This cover carries the upper sensors on a robot's face and hides their wiring. Coordinates are (y, z) in mm on the centre line: y from the drive axle, negative forward, z from the floor.
- ABS front panel behind it, to which it is bonded: face from (−689, 790) to (−499, 1083), bent at (−673, 970) with a radius of 147, with wings rising to y −703 below z 884. Opening 112 wide, z 818 to 1074.
- Lidar: foot 72 across at (−564, 1076), upright within 2°, M4 screws 22 to each side, cable in the middle.
- Two depth cameras, 80 × 22 × 22, ears 46 to each side and 10 behind the face: (−656, 987) level; (−712, 837) facing 27° down.
- Two M12 camera barrels: (−681, 924) level; (−617, 1037) facing 55° up.
- A flat plate closes the rear at y −499.
- Must survive knocks and splashes. 300 a year.

Five sensors must keep their places relative to each other, so one piece holds them all. ABS bonds well to the front panel and takes knocks. Injection moulding gives recesses and screw bosses that a formed sheet can't.

The mould opens forward. The outline therefore narrows forward by 1°, the depth cameras' recesses widen toward the front, and their bosses run with the pull. The lidar's seat leans by the same 1°, which its 2° allow.

Walls are 2.5 mm, but 2.1 mm beside the lidar and up to 3.5 mm where the cameras' recesses flare. Inside corners where walls meet sharply have a radius of 1.25 mm, so that a knock finds no notch to start a crack. The screw and cable holes under the lidar and the hole for the upward camera lie across the pull, and the downward camera's two screw holes lean 27° from it, so they are drilled afterwards, with the other barrel's hole and the level depth camera's two screw holes. A low shield covers the panel's opening, a crown rises from it to the lidar, and a hood carries the downward camera.

The depth cameras' openings leave 0.3 mm round the level camera, and 0.3 mm beside and 1 mm above and below the downward one, which would let splashes in to the wiring. Each camera therefore has a bead of neutral silicone all round, also under its ears, laid from behind before the cover is bonded on. The bead is kept off the cover's edge, where silicone would spoil the bond.

The part in CadQuery (millimetres):

```python
"""Bezel."""

import math
import cadquery as cq

SIDES = (-1, 1)  # right, left
FORE, LEFT = cq.Vector(0, -1, 0), cq.Vector(1, 0, 0)
CLEAR = {3: 3.4, 4: 4.5, 5: 5.5, 6: 6.6, 8: 9}  # clearance holes, ISO 273 medium
SHELL_REAR, SHELL_FOOT, SHELL_WALL = -494, 329, 2.5
NOSE = [(-766, 300), (-714, 525, 300), (-676, 971, 150), (-470, 1105)]
FASCIA_BLEND = 12
BOND = 0.1
SPINE_Y, SPINE, WING = -706, [(56, 800), (30, 510), (14, 488)], [(176, 884), (176, 817), (56, 797)]
WING_ROOF = [(260, -674), (58, -703)]
BEZEL = [(102, 1200), (108, 897, 20), (60, 808, 12)]  # half its outline
BEZEL_WALL, BEZEL_RISE, BEZEL_REAR, CROWN_X, CROWN_FOOT, CROWN_TOP = 2.5, 7, -499, 82, 952, 1112
BEZEL_COVE, BEZEL_CREASE = BEZEL_WALL / 2, 40  # the radius of its inside corners, where walls turn by more than these degrees
DRAFT, DRAFT_FROM = 1, -680  # the bezel leaves its mould forward; its outlines hold at this y
CROWN = [(-735, 523), (-696, 990, 90), (-470, 1150)]
HOOD = [(-640, 912), (-691, 906, 4), (-711, 884, 5), (-727, 852, 5), (-708, 814, 5), (-640, 812)]
TOP_LIDAR, LIDAR_CONE, LIDAR_BOLTS = (0, -564, 1076), (72, 54, 57), 22
FAIRING = [(12, 1124, 6), (27, 1085)]  # it runs straight back to leave the mould
DEPTH_CAMERA, DEPTH_EARS, CAMERA_BOSS, EYE_D = (80, 22, 22), 46, 10, 12


def profile(points, plane="XY", origin=(0, 0, 0)):
    """A closed outline through (u, v) or (u, v, corner radius)."""
    sketch = cq.Workplane(plane, origin)
    for i, (p, before, after) in enumerate(zip(points, [points[-1], *points], [*points[1:], points[0]])):
        corner, radius = cq.Vector(*p[:2]), p[2] if len(p) == 3 else 0
        a, b = ((cq.Vector(*q[:2]) - corner).normalized() for q in (before, after))
        half = a.getAngle(b) / 2
        start, end = (corner + way * (radius / math.tan(half)) for way in (a, b))
        sketch = sketch.lineTo(start.x, start.y) if i else sketch.moveTo(start.x, start.y)
        if radius:
            middle = corner + (a + b).normalized() * (radius / math.sin(half) - radius)
            sketch = sketch.threePointArc((middle.x, middle.y), (end.x, end.y))
    return sketch.close()


def side_view(points, x=0):
    return profile(points, "YZ", (x, 0, 0))


def front_view(points, y=0):
    return profile(points, "XZ", (0, y, 0))


def top_view(points, z=0):
    return profile(points, "XY", (0, 0, z))


def both_halves(points):
    return [*points, *[(-p[0], *p[1:]) for p in reversed(points)]]


def beside(points, by):
    """The open line moved square to itself, to its left; corner radii follow."""
    ways = [(cq.Vector(*b[:2]) - cq.Vector(*a[:2])).normalized() for a, b in zip(points, points[1:])]
    line = []
    for p, a, b in zip(points, [ways[0], *ways], [*ways, ways[-1]]):
        q = cq.Vector(*p[:2]) + cq.Vector(-a.y - b.y, a.x + b.x) * (by / (1 + a.dot(b)))
        line.append((q.x, q.y, p[2] - by * math.copysign(1, a.cross(b).z) if len(p) == 3 and p[2] else 0))
    return line


def longer(points, first, last):
    """The open line run on past both ends."""
    tips = []
    for a, b, by in ((points[0], points[1], first), (points[-1], points[-2], last)):
        a, b = cq.Vector(*a[:2]), cq.Vector(*b[:2])
        tip = a + (a - b).normalized() * by
        tips.append((tip.x, tip.y))
    return [tips[0], *points[1:-1], tips[1]]


def seat(at, way):
    """A place whose z points along way."""
    return cq.Location(cq.Plane(at, LEFT, way))


def along(start, end, distance):
    """A place on a line of the side view, whose z points to the line's left."""
    a, b = cq.Vector(0, *start[:2]), cq.Vector(0, *end[:2])
    return seat(a + (b - a).normalized() * distance, LEFT.cross(b - a))


def way_of(place):
    return cq.Plane(place).zDir


def block(xs, ys, zs):
    middle = (sum(xs) / 2, sum(ys) / 2, sum(zs) / 2)
    return cq.Workplane("XY", origin=middle).box(abs(xs[1] - xs[0]), abs(ys[1] - ys[0]), abs(zs[1] - zs[0]))


def holes(body, places, d, depth):
    """Holes that go from each place against its z."""
    for place in places:
        body = body.cut(cq.Solid.makeCylinder(d / 2, depth + 0.5, cq.Vector(0, 0, -depth)).moved(place))
    return body


def pad(width, height, radius, place):
    u, v = width / 2, height / 2
    return profile([(u, v, radius), (-u, v, radius), (-u, -v, radius), (u, -v, radius)], cq.Plane(place))


def disc(d, place):
    return cq.Workplane(cq.Plane(place)).circle(d / 2)


def ruled(*sketches):
    return cq.Workplane(obj=cq.Solid.makeLoft([s.val() for s in sketches], True))


def inset(points, by):
    """The closed outline moved inward."""
    turn = sum(a[0] * b[1] - a[1] * b[0] for a, b in zip(points, [*points[1:], points[0]]))
    return beside([points[-1], *points, points[0]], math.copysign(1, turn) * by)[1:-1]


def sharp_edges(body, outside=True, least=3):
    """The outside, or the inside, corners of a solid that turn by more than so many degrees."""
    solid = body.solids().val()
    found = []
    for edge in solid.Edges():
        faces = edge.ancestors(solid, "Face").Faces()
        middle = edge.positionAt(0.5)
        a, b = (face.normalAt(middle).normalized() for face in (faces[0], faces[-1]))
        if math.degrees(a.getAngle(b)) > least and solid.isInside(middle + (a - b).normalized() * 0.5) != outside:
            found.append(edge)
    return found


def sin(degrees):
    return math.sin(math.radians(degrees))


def ends(x, z=0):
    return [cq.Location((side * x, 0, z)) for side in SIDES]


def on_each(places, pattern):
    return [place * spot for place in places for spot in pattern]


FLIP = cq.Location((0, 0, 0), (1, 0, 0), 180)
FRONT_CAMERA, COLOUR_CAMERA = seat((0, -656, 987), FORE), seat((0, -681, 924), FORE)
DOWN_CAMERA = along(HOOD[4], HOOD[3], 22) * cq.Location((0, 0, -7), (0, 0, 1), 180)
UP_CAMERA = along(*CROWN[1:], 92) * cq.Location((0, 0, -7))
CAMERA_FEET = on_each([place * FLIP for place in (FRONT_CAMERA, DOWN_CAMERA)], ends(DEPTH_EARS, CAMERA_BOSS))
LIDAR_SEAT = cq.Location(TOP_LIDAR, (1, 0, 0), DRAFT)


def bevel(top, start, slope, wall, end, lead):
    """What a bevel takes off both sides: all outside a line, drawn from rear to front, that falls away from x = start outward."""
    sections = []
    for x in (start - lead, end):
        line = longer(beside(top, slope * (x - start) + wall * math.hypot(1, slope)), 300, 200)
        sections.append(side_view([*line, (-900, line[-1][1]), (-900, 1450), (line[0][0], 1450)], x))
    return ruled(*sections).mirror("YZ", union=True)


def behind_nose(depth, half, foot=SHELL_FOOT - 20, top=1300, nose=NOSE):
    """All that lies behind the nose's line, moved in by depth."""
    line = longer(beside(nose, -depth), 60, 60)
    form = side_view([*line, (line[-1][0], line[0][1])], -half).extrude(2 * half)
    return form.intersect(block((-half, half), (-900, SHELL_REAR + 20), (foot, top)))


def blend(rise, wall):
    """Rounds the ridges of something that rises from the fascia."""
    rear = rise.solids().val().BoundingBox().ymax
    ridges = [e for e in sharp_edges(rise) if e.positionAt(0.5).y < rear - 1]
    return rise.newObject(ridges).fillet(FASCIA_BLEND - wall)


def fascia_form(wall=0):
    """The fascia's face, with the two wings and the spine that rise from it and the scoop at the spine's foot."""
    ramp = 0.3 * wall
    wing = ruled(*(front_view(inset(both_halves(WING), ramp - by), y + wall) for by, y in ((-2, SPINE_Y), (40, SPINE_Y + 36))))
    roof = both_halves([(WING_ROOF[0][0], -600), *((x, y + wall) for x, y in WING_ROOF)])
    wing = blend(wing.intersect(top_view(roof).extrude(1000)), wall)

    ridge = both_halves([(SPINE[0][0], SPINE[0][1] + 4), (33, 545)])
    spine = ruled(*(front_view(inset(ridge, ramp - by), y + wall) for by, y in ((0, SPINE_Y), (36, SPINE_Y + 26))))
    spine = blend(spine, wall)

    mouth = both_halves([(39.4, 615), *SPINE[1:]])
    scoop = ruled(*(front_view(inset(mouth, -ramp - by), y + wall) for by, y in ((0, SPINE_Y), (52, SPINE_Y - 34))))
    return behind_nose(SHELL_WALL + BOND + wall, 250).union(wing).union(spine).cut(scoop)


FASCIA = fascia_form(-BOND)


def drafted(outline, by, front=-760, rear=-470):
    """A front view moved in by so much and drawn along y, narrowing forward."""
    return ruled(*(front_view(inset(outline, by + (DRAFT_FROM - y) * sin(DRAFT)), y) for y in (front, rear)))


def funnel(place, floor, mouth, depth, wall, shift=(0, 0)):
    """A recess that widens from its floor to its mouth, both (width, height, radius)."""

    def grown(size, at):
        width, height, r = size
        return pad(width + 2 * wall, height + 2 * wall, r + wall, cq.Location(at))

    recess = ruled(grown(floor, (0, 0, -wall)), grown(mouth, (*shift, depth - wall)))
    return recess.edges("<Z").fillet(BEZEL_COVE + wall).val().moved(place)


def cove(bezel, wall):
    """Rounds what becomes an inside corner of the moulding: the creases of its outside, or the ridges of the room inside its wall."""
    fascia = FASCIA.solids().val()
    creases = [
        e
        for e in sharp_edges(bezel, bool(wall), BEZEL_CREASE)
        if e.positionAt(0.5).y < BEZEL_REAR and not fascia.isInside(e.positionAt(0.5))
    ]
    return bezel.newObject(creases).fillet(BEZEL_COVE)


def bezel_form(wall=0):
    """A low shield, a crown that runs down its middle with the lidar's seat on it, and the hood of the downward camera."""
    r, (width, high, _) = LIDAR_CONE[0] / 2 + 0.5, DEPTH_CAMERA
    shield = behind_nose(wall - BEZEL_RISE, 120, 790).intersect(drafted(both_halves(BEZEL), wall))

    crown = behind_nose(wall, 120, 900, nose=CROWN).cut(bevel(CROWN[::-1], CROWN_X, 1, wall, end=125, lead=10))
    ridges = [e for e in sharp_edges(crown) if abs(abs(e.positionAt(0.5).x) - CROWN_X) < 4]
    crown = crown.newObject(ridges).fillet(8 - wall)
    crown = crown.intersect(drafted(both_halves([(BEZEL[0][0] - 2, CROWN_TOP), (BEZEL[1][0] - 5, CROWN_FOOT, 5)]), wall))

    hood = (
        side_view(inset(HOOD, wall), -110)
        .extrude(220)
        .intersect(top_view(inset(both_halves([(99, -630), (97, -686), (59, -730)]), wall), 790).extrude(130))
        .intersect(drafted(both_halves(BEZEL), wall + 4))
    )

    lidar_base = cq.Solid.makeCone(r + 2 - wall, r + 1 - wall, 23, cq.Vector(0, 0, -22 - wall))
    lidar_room = ruled(
        *(
            top_view(inset(both_halves([(r + 4 - by, -70), (r + 0.5 - by, r - by, r - 3 - by)]), -wall), z - wall)
            for by, z in ((0, 0), (9, LIDAR_CONE[2]))
        )
    )
    up_recess = ruled(
        disc(32 + wall, UP_CAMERA * cq.Location((0, 0, -wall))),
        disc(62 + wall, UP_CAMERA * cq.Location((0, -8, 14 - wall))),
    )
    bezel = (
        shield.union(crown)
        .union(hood)
        .union(drafted(both_halves(FAIRING), wall, TOP_LIDAR[1] + 10))
        .union(lidar_base.moved(LIDAR_SEAT))
        .cut(lidar_room.val().moved(LIDAR_SEAT))
        .cut(funnel(FRONT_CAMERA, (width + 20, high + 2, 5), (170, 44, 8), 46, wall))
        .cut(funnel(COLOUR_CAMERA, (166, 22, 5), (192, 32, 7), 16, wall))
        .cut(funnel(DOWN_CAMERA, (width + 20, high + 1, 4), (width + 26, high + 6, 5), 10, wall, (0, -3.2)))
        .cut(up_recess)
    )
    return cove(bezel, wall)


LIDAR_SCREWS = on_each([LIDAR_SEAT], ends(LIDAR_BOLTS))
BEZEL_HOLES = [(EYE_D + 0.5, [COLOUR_CAMERA, UP_CAMERA]), (12, [LIDAR_SEAT]), (CLEAR[4], LIDAR_SCREWS)]


def bezel_moulding():
    width, high, _ = DEPTH_CAMERA
    bezel = (
        bezel_form()
        .cut(bezel_form(BEZEL_WALL))
        .cut(FASCIA)
        .cut(block((-150, 150), (BEZEL_REAR, -400), (700, 1300)))
    )
    for place in CAMERA_FEET:  # bosses that run with the pull
        rise = 1.2 * way_of(place).z * (CAMERA_BOSS - 1)
        foot = place * cq.Location((0, rise / 2, 1 - CAMERA_BOSS))
        bezel = bezel.union(ruled(pad(4.7, 6.4 + rise, 2.2, foot), pad(4.3, 6, 2, place)))
    for place in (FRONT_CAMERA, DOWN_CAMERA):  # a bead of silicone closes the gap round each camera
        middle = (place * cq.Location((0, 0, -BEZEL_WALL / 2))).toTuple()[0]
        start = seat(middle, FORE) * cq.Location((0, 0, -9))
        bezel = bezel.cut(pad(width + 0.6, high + 0.6, 2.5, start).extrude(18))
    return bezel


bezel = bezel_moulding()
for d, places in BEZEL_HOLES:
    bezel = holes(bezel, places, d, BEZEL_WALL + 1)
bezel = holes(bezel, CAMERA_FEET, 1.8, 7.5)

result = bezel
```
